Four columns carry the load compartment and the head of a delivery robot above its deck.

Each stands between the deck and a head plate whose facing surfaces are 626 mm apart. Both plates have a 6.6 mm hole on the column's axis. Two shelves hang between the columns: at 195 and 380 mm above the deck, an M5 bolt runs sideways through a shelf's flange, the column and an outer strap. Flange and strap are 20 mm apart and must be clamped firmly against it.

A 10 kg payload and the head add some 50 N to each column. A push at the head adds 10 N sideways at its top end; a harder push would tip the robot first. Keep it light, since it stands high. Indoors, dry. 12,000 a year.

Standard 20 x 20 mm slotted aluminium profile fits the clamped width exactly and puts most of its metal at the corners, where it resists bending. Taken as a cantilever, the column sees 10 N × 626 mm = 6.3 N m at the deck. With a section modulus of roughly 0.75 cm³ that is about 8 MPa, so light profile is ample.

It is sawn to 626 mm with square ends, because the four lengths together set how level the head sits. The profile already has a 5 mm core hole, which is right for M6, so each end only needs tapping, 16 mm deep.

Two 5.5 mm cross holes at 195 and 380 mm take the shelf bolts. They pass through the open slots and the core and leave the corners whole. The bolts clamp on the lips either side of the slot. A 10 µm anodised layer protects the surface.

CAD program (build123d, mm):

```python
"""Upright."""

import math
from build123d import *

DECK_Z = 213
DECK_T = 4
DECK_TOP = DECK_Z + DECK_T
END_THREAD = 16
END_DRILL = 20
PROFILE = 20
PROFILE_CORE = 5
ROOF_Z = 843
BOLT_ZS = (412, 597)
CLEAR = {3: 3.4, 4: 4.5, 5: 5.5, 6: 6.6}
HANGING = (Align.CENTER, Align.CENTER, Align.MAX)


def sin(degrees):
    return math.sin(math.radians(degrees))


def cos(degrees):
    return math.cos(math.radians(degrees))


def facing(way, x, y, z):
    """A place whose z axis points the given way."""
    return Plane((x, y, z), x_dir=(0, 1, 0) if way[0] else (1, 0, 0), z_dir=way).location


def drill(places, d, reach=8):
    """Holes along each place's axis, reach to either side."""
    with Locations(*places):
        Cylinder(d / 2, 2 * reach, mode=Mode.SUBTRACT)


def tapped(spots, through=False):
    """Blind M6 threads, drilled deeper at the core size."""
    with Locations(*spots):
        Cylinder(3, END_THREAD, align=HANGING, mode=Mode.SUBTRACT)
        if not through:
            Cylinder(2.5, END_DRILL, align=HANGING, mode=Mode.SUBTRACT)


def profile_outline():
    """Aluminium profile 20 x 20 with four slots of 6."""
    half = PROFILE / 2
    corner = [(4.6, 3.4), (6.8, 5.6), (8.2, 5.6), (8.2, 3.1), (half, 3.1), (half, half - 0.8)]
    quarter = corner + [(y, x) for x, y in corner[::-1]]
    return [(round(x * cos(a) - y * sin(a), 3), round(x * sin(a) + y * cos(a), 3)) for a in range(0, 360, 90) for x, y in quarter]


length = ROOF_Z - DECK_TOP
with BuildPart() as upright:
    with BuildSketch():
        Polygon(*profile_outline(), align=None)
        Circle(PROFILE_CORE / 2, mode=Mode.SUBTRACT)
    extrude(amount=length)
    tapped([Pos(0, 0, length), Rot(180, 0, 0)], through=True)
    drill([facing((1, 0, 0), 0, 0, z - DECK_TOP) for z in BOLT_ZS], CLEAR[5], PROFILE)

result = upright.part
```
